One leg of a test gantry carries a round sensor on an upright plate. I need a cradle for it, and only two a year.

The sensor has a plain 16 mm barrel, which stands upright with its axis 37 mm in front of the plate. It is light, and no force acts on it but its cable. The plate is 96 mm wide. It has two M4 threads on a level line, 28 mm apart, centred on the sensor's axis.

The barrel should be held over 40 mm of its length, and both of its ends must stay free. The hall is at room temperature. Anyone with a hex key should be able to take the cradle off from the front.

With two a year and hardly any load, this part is printed in PETG. It needs no set-up on a machine, and room temperature does it no harm.

The cradle is a block of 48 × 40 × 59 mm. A 16 mm bore runs through its full height of 40 mm, with both ends open. It has the barrel's own diameter and must be fitted to grip, since nothing else stops the sensor from sliding down. It is printed with that bore upright, so every layer draws a full circle and the hole needs no support.

Two M4 screws go in from the front. Their heads sit 45 mm deep in 8 mm bores, so 14 mm of plastic is clamped against the plate and 20 mm screws reach the threads. These bores pass the sensor's with a wall of 2 mm, which is enough because only a cable pulls on it. The front edges have 4 mm chamfers.

The model, in build123d:

```python
"""Sensor holder. A printed cradle for a round sensor.

The origin lies on the plate's front, midway between the two screws; y points up, along the barrel, and z to the front.
"""

from build123d import *

MAST_T = 12
MAST_Y = 12
BALL_Y = 55
HOLDER_SCREWS = 28
CLEAR = {3: 3.4, 4: 4.5, 5: 5.5, 6: 6.6, 8: 9}
UP, DOWN = (Align.CENTER, Align.CENTER, Align.MIN), (Align.CENTER, Align.CENTER, Align.MAX)


def facing(origin, normal, x_dir=None):
    """A place whose z points along normal."""
    return Plane(origin, x_dir=x_dir, z_dir=normal).location


def hole(d, depth):
    Cylinder(d / 2, depth, align=DOWN, mode=Mode.SUBTRACT)


def holder_screws(z):
    return [Pos(side * HOLDER_SCREWS / 2, 0, z) for side in (1, -1)]


HOLDER_OUT = BALL_Y - MAST_Y - MAST_T / 2  # plate's front to the sensor's axis

with BuildPart() as holder:
    Box(48, 40, HOLDER_OUT + 22, align=UP)
    chamfer(holder.edges().group_by(Axis.Z)[-1], 4)
    with Locations(facing((0, 20, HOLDER_OUT), (0, 1, 0))):
        hole(16, 40)
    with Locations(*holder_screws(HOLDER_OUT + 22)):
        hole(CLEAR[4], HOLDER_OUT + 22)
        hole(8, HOLDER_OUT + 8)

result = holder.part
```
